A roller's upright end wall needs a foothold on the deck at each of its slanted faces. There are four such places on a machine, so 2,000 a year.

The lug stands on the flat deck top and lies flat against the back of the wall. The deck ends 2 short of the wall, so the front 2 of the lug's thickness hang over its edge. The wall is 6 thick and is held by two M10 bolts from outside, 60 apart on a level line 26 above the deck. Their shanks reach 10 past the wall.

The machine is craned by an eye on one of these walls. Should the wall's other bolts be slack, one lug takes 7.1 kN straight up. A transport lock on the wall can also push or pull a lug square to its face with up to 9.3 kN. The back of the lug can't be reached with a spanner once engine or tanks are in.

Nobody can hold a nut behind the wall, so the lug itself carries the threads. It is 10 mm S355: the bolts reach 10 past the wall and fill the thread without sticking out.

It is a laser-cut rectangle, 92 wide and 42 high, welded to the deck along its lower edge, which is chamfered in front. That leaves 16 from each hole's centre to the sides and the top. The top corners are rounded to 10.

The crane pulls in the plate's own plane. Across the two holes 72 × 10 mm remain, and 7.1 kN gives 10 MPa. The lock bends the lug: 9.3 kN × 26 mm on 92 × 10 gives 158 MPa at the deck, and S355 yields at 355. The weld runs the full 92, but with a square edge it couldn't carry that bending: the wall leaves no room for a fillet in front, and a 7 mm fillet behind would alone see some 630 MPa when the lock pushes. So the lower front edge has a 5 mm × 45° chamfer, which is filled with weld and ground flush before the wall goes on, and a 5 mm fillet goes behind. The two welds, at least 6.5 mm apart, then take the 242 N m as 37 kN each: 135 MPa on the 3 mm of deck under the front one, and 115 MPa in the throat of the other.

Threads are cut after welding, because a lug that shrinks out of place would carry finished holes with it. Left and right are alike, so all four places take the same piece, its chamfer to the wall.

The model, in build123d:

```python
"""Deck lug. Stands on the deck behind a bulkhead's slanted face.

Drawn lying flat: y is up from the deck's top, z points to the wall.
"""

from build123d import *

SIDES = (1, -1)
SLANT_BOLTS = [(38, 592), (98, 592)]  # along the slanted face, and height above the ground, as DECK_Z
DECK_T = 10
RAIL_T = 10
DECK_Z = 556
DECK_TOP = DECK_Z + DECK_T
WELD_BEVEL = 5  # along the lower front edge; filled with weld and ground flush, as the wall lies flat there


def holes(d, points):
    """Round holes in the open sketch."""
    with Locations(*points):
        Circle(d / 2, mode=Mode.SUBTRACT)


(s0, z), (s1, _) = SLANT_BOLTS
with BuildPart() as lug:
    with BuildSketch() as view:
        Rectangle(s1 - s0 + 32, z + 16 - DECK_TOP, align=(Align.CENTER, Align.MIN))
        fillet(view.vertices().group_by(Axis.Y)[-1], 10)
        holes(10, [(s * (s1 - s0) / 2, z - DECK_TOP) for s in SIDES])
    extrude(amount=RAIL_T)
    chamfer(lug.edges().group_by(Axis.Y)[0].sort_by(Axis.Z)[-1], WELD_BEVEL)

result = lug.part
```
